- Joins the turning ring of a robot joint's gear to the next link, and closes the grease space.
- Zero is the gear ring's face; distances run outwards to the link.
- Gear ring: Ø110 outside, 16 M5 threads on Ø100. Screws are 16 mm long.
- Rotary seal: lip on Ø133, from 3 to 7 mm. It is already in place when this part goes in.
- Link: a collar with Ø130 bore, its mouth at 8 mm and its floor at 23.5 mm. It has radial holes for 12 M6, evenly spaced, at 15.9 mm and two countersunk M6 at 15.2 mm, which lie opposite each other, each midway between two of the 12.
- A steel cable axle with a Ø15 end is glued into the centre, and wires pass through it.
- Torque up to 705 N m, where the clutch of the joint's brake slips at the latest, and tilt as high, from the neighbouring joint's torque, in both directions.
- 6,000 a year; mass counts, as the arm carries it.

Torque comes in through a circle of axial screws and leaves through a circle of radial ones, so the part is a disc with a spigot. At 705 N m each of the 16 M5 screws bears 705 / 0.05 / 16 = 880 N, and each of the 14 M6 about 775 N. Tilt adds at most 2 x 705 / (16 x 0.05) = 1,760 N of pull on an M5 and 2 x 705 / (14 x 0.065) = 1,550 N across an M6, which both sizes bear. Aluminium 6061-T6 is strong enough and saves weight. All faces are round, so it is turned in bar and then drilled and tapped.

The disc is 8 mm thick, which leaves 8 mm of each M5 screw in the gear. A 3 mm rim reaches over the Ø110 ring and centres the flange before the screws go in. The outside of that rim tapers at 20°, so it opens the seal's lip instead of folding it.

A lip wants about 300 HV even at slow speed, and bare 6061-T6 has about 110 HV, so the lip would wear a groove and let grease out. The Ø133 land and its taper are therefore polished until no turning marks are left, hard anodised 0.04 mm thick, which gives about 400 HV, and polished again to Ra 0.2 to 0.8. Half of the layer grows outwards, so the land is turned to Ø132.96. All else is masked, so that the other seats and the threads keep their size.

The spigot is Ø129.9 with a wall of 10 mm, for a full M6 thread. It ends 0.5 mm short of the collar's floor, so it never seats there. Inside, Ø110 leaves room for the screw heads and the wires.

CAD program (CadQuery, mm):

```python
"""Large output flange. The gear ring's face, the brief's zero, lies at z = -70.5; the link lies towards -z."""

import math
import cadquery as cq

CLEAR = {2: 2.4, 2.5: 2.9, 3: 3.4, 4: 4.5, 5: 5.5, 6: 6.6, 8: 9}
EASY = 0.05
LEAD_IN, SEAL_LEAD_IN = 0.5, 20  # chamfer; degrees of the taper that opens a seal's lip
SEAM_GAP = 0.5
SEAM_SUNK = (90, 270)
RING_SCREWS = 16
FLANGE_RIM = 3
AXLE_SEAT = 15

out = 78  # from the port's axis to the output end
band = 16  # width of a seam
spigot, spigot_wall, seam_m = 65, 10, 6  # spigot radius, spigot wall, screw
web = 8  # flange web
ring_r, ring_screw_r, ring_m = 55, 50, 5  # output ring radius, screw radius, screw
seam_screws = 12

z_face = -out - SEAM_GAP
z_ring = z_face + web
z_rim = z_ring + FLANGE_RIM


def slope(degrees):
    return math.tan(math.radians(degrees))


def output_flange_section():
    """Finished sizes. The land is the seal's track: with its taper it is hard anodised, 0.04 thick, and polished to Ra 0.2 to 0.8; all else is masked."""
    tip, hollow, land = z_face - band + 1, spigot - spigot_wall, spigot + 1.5
    seat, fit = AXLE_SEAT / 2, spigot - EASY
    return [
        (seat, z_face + LEAD_IN),
        (seat + LEAD_IN, z_face),
        (hollow, z_face),
        (hollow, tip + LEAD_IN),
        (hollow + LEAD_IN, tip),
        (fit - 0.8, tip),
        (fit, tip + 0.8),
        (fit, z_face),
        (land - 0.3, z_face),
        (land, z_face + 0.3),
        (land, z_ring),
        (land - FLANGE_RIM * slope(SEAL_LEAD_IN), z_rim),
        (ring_r + 0.3, z_rim),
        (ring_r, z_rim - 0.3),
        (ring_r, z_ring),
        (seat + 0.3, z_ring),
        (seat, z_ring - 0.3),
    ]


def spigot_hole(angle, sunk):
    """The core of one radial hole through the spigot's wall."""
    depth = spigot_wall + 2.5
    z = -out - band / 2 + (0.3 if sunk else -0.4)
    return (
        cq.Workplane("YZ", origin=(spigot - depth, 0, z))
        .circle(seam_m / 2)
        .extrude(depth)
        .rotate((0, 0, 0), (0, 0, 1), angle)
    )


flange = (
    cq.Workplane("XZ")
    .polyline(output_flange_section())
    .close()
    .revolve(360, (0, 0, 0), (0, 1, 0))
)

ring_holes = (
    cq.Workplane("XY", origin=(0, 0, z_face))
    .polarArray(ring_screw_r, 180 / RING_SCREWS, 360, RING_SCREWS)
    .circle(CLEAR[ring_m] / 2)
    .extrude(web + 1)
)
flange = flange.cut(ring_holes)

for k in range(seam_screws):
    flange = flange.cut(spigot_hole(SEAM_SUNK[0] + 360 * (k + 0.5) / seam_screws, False))
for angle in SEAM_SUNK:
    flange = flange.cut(spigot_hole(angle, True))

result = flange
```
